A clean bench for laboratories stands on a wheeled stand with a frame at each side. This part is the front upright of a side frame.

- Neighbours: two level steel rails running back from it, 40 mm square tube with 1.5 mm walls. Their centre lines are 125 mm and 630 mm above the floor. Each ends in an open 45° mitre at the corner.
- Holes elsewhere in the rails let air in and out of them.
- Weight: bench and equipment are 155 kg. On an uneven floor three corners carry it, 52 kg each.
- Push: up to 200 N, level, at 712 mm above the floor. Assume that one leg takes all of it.
- Surroundings: dry rooms at 10 to 40 °C, with the stand wiped clean.
- Quantity: 800 a year, two per bench.

The leg has to continue two mitred 40 mm tubes round a corner, so it is the same tube: 40 x 40 x 1.5 mm in S235, sawn to length. Equal walls meet all round the joint, which suits welding, and the mitres leave no open tube end to cap.

**Length.** The rails' centre lines are 630 - 125 = 505 mm apart. With a 45° cut at each end the front face is 545 mm long and the rear face 465 mm.

**Strength.** The push governs. With the foot held and one leg taking everything, 200 N x 587 mm = 117 N m. Over about 2,750 mm³ that is 43 MPa, against a yield of 235 MPa. The weight adds 507 N / 225 mm² = 2 MPa.

**No holes.** Nothing bolts to this leg. Its inside opens into the rails through the mitres, so welding gas escapes there and it needs no vent of its own. It is powder coated with the welded frame.

The model, in CadQuery:

```python
"""Front leg, lying down: x runs up the leg from the lower rail's centre line, 125 mm above the floor, and +y points to the rear."""

from math import radians, tan
import cadquery as cq

BASE = 650
TUBE, TUBE_WALL, TUBE_R = 40, 1.5, 3
STAND_Z = 105
LEG = BASE - STAND_Z - TUBE


def bar(size, r, length):
    """A length of rounded square bar along x, with 50 to spare at each end."""
    return (
        cq.Workplane("YZ", origin=(-50, 0, 0))
        .rect(size, size)
        .extrude(length + 100)
        .edges("|X")
        .fillet(r)
    )


length = LEG
mitres = (45, 45)
size = TUBE

tube = bar(size, TUBE_R, length).cut(
    bar(size - 2 * TUBE_WALL, TUBE_R - TUBE_WALL, length)
)

# mitres shorten it toward +y
start, end = (size * tan(radians(a)) for a in mitres)
between_mitres = (
    cq.Workplane("XY")
    .polyline([(-start, -size), (length + end, -size), (length - end, size), (start, size)])
    .close()
    .extrude(size, both=True)
)

result = tube.intersect(between_mitres)
```
